Please close the small gearbox that turns a robot vacuum's side brush, and carry its motor on top. Origin: brush axis, at the case's rim; z up.

- Case outline at its foot (0.12 mm smaller all round at the rim): circles of radius 21.5 about (15.75, 0), 15.75 about (0, 0) and 12.4 about (−5.75, 0), with 4.8 mm posts for 2.2 mm screws at (27.15, ±19.75) and (−20.7, 0).
- Motor: upright, shaft down, at (−5.75, 0); can 24.4 across, boss 6, two M2 holes at y = ±8.5.
- Intermediate gear: at (15.75, 0), top face at z = −2.35, on a fixed 2 mm pin that ends at z = 0.8.
- Circuit board: underside at z = 6.3, unsupported where plugs are pushed in: near (22.75, 0) in the right drive, near (31.5, 9.2) in the left, where the board stops 3.1 mm short of (22.75, 0).

Stall torque is 0.12 N m at the brush, through 40:1. Dust must stay out. The right and left drives use the same lid: 120,000 a year.

The lid sets the distance from motor to gear, so it is glass-filled nylon like a bearing plate: 1.8 mm thick, in a simple two-plate mould. Its outline is 0.1 mm smaller all round than the case's foot, which brings it flush with the case at the rim.

The motor's boss centres in a 6.15 mm hole, and the screws pass through 2.3 mm holes from below. At 40:1 the brush's stall torque is only 3 mN m at the motor, which two M2 screws hold easily.

Over the intermediate gear a 4.4 mm boss hangs down 2.2 mm. It grips the pin's upper end in a blind hole with a lead-in, so the pin is held at both ends and no dust gets in there. The boss also stops the gear from rising, with 0.15 mm of play. On top, two 2.4 mm pegs end 0.1 mm under the board and back it when a plug is pushed in. The one at (22.75, 0) does so only in the right drive. In the left one it stands 1.9 mm outside the board's edge, so with this peg alone the board would bend there under a plug. The second peg, at (31.5, 9.2), backs the board on the left; on the right it stands under the board too. But for the second peg, the lid is symmetrical about the line of axes.

CAD program (OpenSCAD, mm):

```openscad
// Brush gear lid. x and y are the brief's; z is measured from the ground under the robot, so the case's rim is at z = 40.7.

$fn = 96;
eps = 0.01;

DRAFT = 0.6;
PLATE = 2.5;  // thickness of the chassis floor, on which the gear case stands
FLOOR_Z = 27;  // underside of the chassis floor
FLOOR_TOP = FLOOR_Z + PLATE;
SMALL_BOSS = 4.8;
SMALL_CLEAR = 2.6;
PIN_PRESS = 1.98;
PIN_BOSS = 4.4;
LEAD_IN = 0.3;
BOARD_Z = 47;
CAN_SCREWS = 17;
FACE_310 = [6, 2];
PINION = [0.5, 10];
BRUSH_STAGES = [[PINION, [0.5, 76]], [[0.5, 10], [0.5, 53]]];
CASE_T = 1.8;  // walls of the gear cases

function toward(point, distance, angle) = point + distance * [cos(angle), sin(angle)];
function centres(stage) = stage[0][0] * (stage[0][1] + stage[1][1]) / 2;
function gear_room(gear) = gear[0] * (gear[1] / 2 + 1) + 0.4;

BRUSH_CASE_H = 11.2;
BRUSH_GEAR = [centres(BRUSH_STAGES[1]), 0];
BRUSH_MOTOR = [BRUSH_GEAR[0] - centres(BRUSH_STAGES[0]), 0];
BRUSH_CASE_SCREWS = [toward(BRUSH_GEAR, 22.8, 60), toward(BRUSH_GEAR, 22.8, -60), [-20.7, 0]];

module disc(r, places) {
    for (at = places) translate(at) circle(r);
}

module slot(a, b, width) {
    hull() disc(width / 2, [a, b]);
}

module holes(d, places, z0, z1) {
    translate([0, 0, z0]) linear_extrude(z1 - z0) disc(d / 2, places);
}

// Round bosses that stand on z0 and are d across at their free end.
module bosses(d, places, z0, z1) {
    h = abs(z1 - z0) + eps;
    for (at = places)
        translate([at[0], at[1], z1])
            mirror([0, 0, z1 > z0 ? 1 : 0])
                cylinder(h = h, r1 = d / 2, r2 = d / 2 + h * tan(DRAFT));
}

// Chamfers at the mouths of holes that run up from z.
module lead_ins(d, places, z, size = LEAD_IN) {
    for (at = places)
        translate([at[0], at[1], z - eps])
            cylinder(h = size + 0.1 + eps, r1 = d / 2 + size + eps, r2 = d / 2 - 0.1);
}

// The two holes in a motor's face, square to the line of its first stage.
function motor_screws(motor, angle) = [for (turn = [90, -90]) toward(motor, CAN_SCREWS / 2, angle + turn)];

// Room round a train's wheels and its motor's screws.
module train_plan(gears, motor, grow) {
    disc(CAN_SCREWS / 2 + 2.3 + grow, [motor]);
    for (gear = gears) disc(gear_room(gear[0]) + grow, [gear[1]]);
}

module motor_seat(motor, angle, z0, z1, face = FACE_310) {
    holes(face[0] + 0.15, [motor], z0, z1);
    holes(face[1] + 0.3, motor_screws(motor, angle), z0, z1);
}

BRUSH_GEARS = [[BRUSH_STAGES[0][1], BRUSH_GEAR], [BRUSH_STAGES[1][1], [0, 0]]];
BRUSH_LID_Z = FLOOR_TOP + BRUSH_CASE_H;

module brush_case_plan(grow = 0) {
    train_plan(BRUSH_GEARS, BRUSH_MOTOR, 1.6 + grow);
    disc(SMALL_BOSS / 2 + grow, [BRUSH_CASE_SCREWS[0], BRUSH_CASE_SCREWS[1]]);
    slot(BRUSH_CASE_SCREWS[2], BRUSH_MOTOR, SMALL_BOSS + 2 * grow);
}

top = BRUSH_LID_Z + CASE_T;

difference() {
    union() {
        translate([0, 0, BRUSH_LID_Z]) linear_extrude(CASE_T) brush_case_plan(-0.1);
        bosses(2.4, [[BRUSH_GEAR[0] + 7, 0], [31.5, 9.2]], top, BOARD_Z - 0.1);  // the first backs the circuit board in the right drive, the second in the left, where the first stands outside the board's edge
        bosses(PIN_BOSS, [BRUSH_GEAR], BRUSH_LID_Z, BRUSH_LID_Z - 2.2);
    }
    motor_seat(BRUSH_MOTOR, 0, BRUSH_LID_Z - eps, top + eps);
    holes(PIN_PRESS, [BRUSH_GEAR], BRUSH_LID_Z - 2.2 - eps, top - 0.8);
    lead_ins(PIN_PRESS, [BRUSH_GEAR], BRUSH_LID_Z - 2.2);
    holes(SMALL_CLEAR - 0.2, BRUSH_CASE_SCREWS, BRUSH_LID_Z - eps, top + eps);
}
```
